- Holds a motor and its speed controller at the end of a drone arm.
- Datum: where the motor axis (z, up) meets the tube axis (x, outward).
- Motor: 44 mm foot at z = 6, with four M3 threads 5 mm deep on a 25 mm circle, at 45° to x. M3 x 8 screws come from below. A 7 mm clip on the shaft's end hangs below the foot. Above the foot a 46 mm bell turns, from z = 12 up.
- Three motor leads drop side by side at x = 15.5.
- Tube: 25 mm outside, ending at x = -30, with level 3.1 mm cross holes at x = -45. The controller's four supply and signal wires come through it.
- Controller: 48 mm disc, top face at z = -9, with three holes on a 21.2 mm radius at 0°, 105° and 255°.
- A 48.6 mm heat sink closes the underside at z = -13.5, held by 2.2 mm tapping screws through the board.
- Thrust 23 N, torque 0.55 N m.
- Outdoors; 18,000 a year.

A drum open at the bottom suits both the parts inside and the mould. It is 54 mm across with a 2.2 mm wall, so the board and heat sink drop in from below with a little over 49 mm of room. PA6-GF30 carries the motor and insulates the board.

The deck is 3.2 mm thick. An M3 x 8 screw then reaches 4.8 mm into the motor's foot, nearly its full thread. A 9 mm hole in the middle clears the shaft's clip, and a 14 x 6 mm slot passes the three leads.

Three slim bosses hang from the deck to the board's top face, each tied to the outer wall. One screw through heat sink and board into each boss holds both, so there is no second set of fasteners.

The neck takes 24 mm of tube in a 25.1 mm socket, with a 3.1 mm cross hole for rivets. A passage leads the wires from the tube into the drum. One slide forms the socket, and the rivet holes are drilled afterwards in a jig.

The part in CadQuery (millimetres):

```python
"""Motor pod."""

from math import acos, atan2, cos, degrees, hypot, radians, sin, sqrt, tan
import cadquery as cq

DRAFT, CORE_DRAFT, CAST_DRAFT = 1, 0.6, 3
GLUE_GAP = 0.1
M3_CLEAR = 3.4
SOCKET_R = 15
TUBE_D = 25
POD_R, POD_WALL, POD_DECK, POD_RIM, DECK = 27, 2.2, 6, -13.5, 3.2
NECK_START, NECK_SEAT, NECK_RIVET = -54, -30, -45
RIVET_HOLE = 3.1
POD_WAY_D, POD_WAY_Z, POD_WAY_HEIGHT = 23, -3.6, 12.4
POD_BOSS_R, POD_BOSS_ANGLES, POD_BOSS_D, SMALL_PILOT = 21.2, (0, 105, 255), 4.8, 1.75
PHASE_X = 15.5
PHASE_SLOT = (14, 6)
BOARD = 1.6
SINK_BASE = 1.7
PAD_GAP = 1.2
ESC_Z = POD_RIM + SINK_BASE + PAD_GAP
FOOT_R = 22
MOTOR_PCD = 25
BEARING_D = 9
WALL = 2.5


def polar(r, angle):
    return r * cos(radians(angle)), r * sin(radians(angle))


POD_BOSSES = [polar(POD_BOSS_R, a) for a in POD_BOSS_ANGLES]
MOTOR_SCREWS = [polar(MOTOR_PCD / 2, a) for a in range(45, 360, 90)]


def band(section, *wheels):
    """A taut band laid anticlockwise round circles (x, y, r); r is negative in a hollow and 0 at a corner."""

    def rim(x, y, r, angle):
        dx, dy = polar(r, angle)
        return x + dx, y + dy

    runs = []
    for (x0, y0, r0), (x1, y1, r1) in zip(wheels, wheels[1:] + wheels[:1]):
        side = degrees(atan2(y1 - y0, x1 - x0) - acos((r0 - r1) / hypot(x1 - x0, y1 - y0)))
        runs.append((rim(x0, y0, r0, side), rim(x1, y1, r1, side), side))
    section = section.moveTo(*runs[-1][1])
    for (x, y, r), before, after in zip(wheels, runs[-1:] + runs, runs):
        if r:
            sweep = (after[2] - before[2]) % (360 if r > 0 else -360)
            section = section.threePointArc(rim(x, y, r, before[2] + sweep / 2), after[0])
        section = section.lineTo(*after[1])
    return section.close()


def turned(*profile):
    """A solid of revolution about z from (radius, z) corners; a third number rounds that corner."""
    corners = [corner[:2] for corner in profile]
    section = cq.Sketch().polygon(corners + corners[:1])
    for r, z, radius in (corner for corner in profile if len(corner) == 3):
        section = section.vertices(cq.selectors.NearestToPointSelector((r, z, 0))).fillet(radius).reset()
    return cq.Workplane("XZ").placeSketch(section).revolve(360, (0, 0, 0), (0, 1, 0))


def cross_hole(d, x=0, z=0, length=60):
    """A round hole along y."""
    return cq.Workplane("XZ", origin=(x, 0, z)).circle(d / 2).extrude(length / 2, both=True)


def tube_seat(d, depth):
    """The room for a bonded tube, from its shoulder at z = 0 to its chamfered mouth."""
    r = (d + GLUE_GAP) / 2
    return turned((0, 0), (r, 0), (r, depth - 0.5), (r + 0.5, depth), (0, depth))


def pod_room():
    r, roof = POD_R - POD_WALL, POD_DECK - DECK
    return turned((0, POD_RIM - 4), (r, POD_RIM - 4), (r - 0.4, roof, 1.5), (0, roof))


def way_outline(section, inset=0):
    """A circle with its top and bottom cut flat."""
    r = POD_WAY_D / 2 - 0.3 - inset
    bottom = POD_WAY_Z - POD_WAY_HEIGHT / 2 + inset
    top = POD_WAY_Z + POD_WAY_HEIGHT / 2 - inset
    y_bottom, y_top = sqrt(r**2 - bottom**2), sqrt(r**2 - top**2)
    return (
        section.moveTo(-y_bottom, bottom)
        .lineTo(y_bottom, bottom)
        .threePointArc((r, 0), (y_top, top))
        .lineTo(-y_top, top)
        .threePointArc((-r, 0), (-y_bottom, bottom))
        .close()
    )


def pod_way():
    """The passage from the tube's end into the pod."""
    seat = (NECK_SEAT, 0, 0)
    length = 10
    start = way_outline(cq.Workplane("YZ", origin=seat))
    passage = way_outline(start.workplane(offset=length), length * tan(radians(DRAFT))).loft()
    return (
        cq.Workplane("YZ", origin=seat)
        .circle(POD_WAY_D / 2)
        .extrude(WALL, taper=CAST_DRAFT)
        .union(passage)
    )


drilled = True

roof, board_top = POD_DECK - DECK, ESC_Z + BOARD
pod = turned(
    (0, NECK_START), (SOCKET_R, NECK_START, 0.8), (SOCKET_R, -SOCKET_R), (0, -SOCKET_R)
).rotate((0, 0, 0), (0, 1, 0), 90)
pod = pod.cut(
    turned((0, roof + 1), (FOOT_R + 1.8, roof + 1), (FOOT_R + 3, SOCKET_R + 0.5, 5), (POD_R + 6, SOCKET_R + 1), (0, SOCKET_R + 1))
)
pod = pod.cut(
    turned((0, -SOCKET_R - 1), (POD_R + 4, -SOCKET_R - 1), (POD_R - 1.5, POD_RIM + 1), (0, POD_RIM + 1))
)
pod = pod.union(
    turned((0, POD_RIM), (POD_R - 0.25, POD_RIM, 1), (POD_R, 0), (POD_R - 0.2, POD_DECK, 3.5), (0, POD_DECK))
)
pod = pod.cut(pod_room())

for angle in POD_BOSS_ANGLES:
    plane = cq.Plane(origin=(0, 0, roof + 0.2), xDir=(*polar(1, angle), 0), normal=(0, 0, -1))
    boss = band(cq.Workplane(plane), (POD_BOSS_R, 0, POD_BOSS_D / 2), (POD_R - POD_WALL, 0, 0.9))
    pod = pod.union(boss.extrude(roof - board_top + 0.2, taper=CORE_DRAFT))
pod = pod.cut(
    cq.Workplane("XY", origin=(0, 0, board_top)).pushPoints(POD_BOSSES).circle(SMALL_PILOT / 2).extrude(7)
)

pod = pod.cut(
    tube_seat(TUBE_D, NECK_SEAT - NECK_START)
    .rotate((0, 0, 0), (0, 1, 0), -90)
    .translate((NECK_SEAT, 0, 0))
)
pod = pod.cut(pod_way())

pod = pod.cut(
    cq.Workplane("XY", origin=(0, 0, roof))
    .circle(BEARING_D / 2)
    .pushPoints(MOTOR_SCREWS)
    .circle(M3_CLEAR / 2)
    .pushPoints([(PHASE_X, 0)])
    .slot2D(*PHASE_SLOT, 90)
    .extrude(DECK + 1, taper=DRAFT)
)
if drilled:
    pod = pod.cut(cross_hole(RIVET_HOLE, NECK_RIVET))

result = pod
```
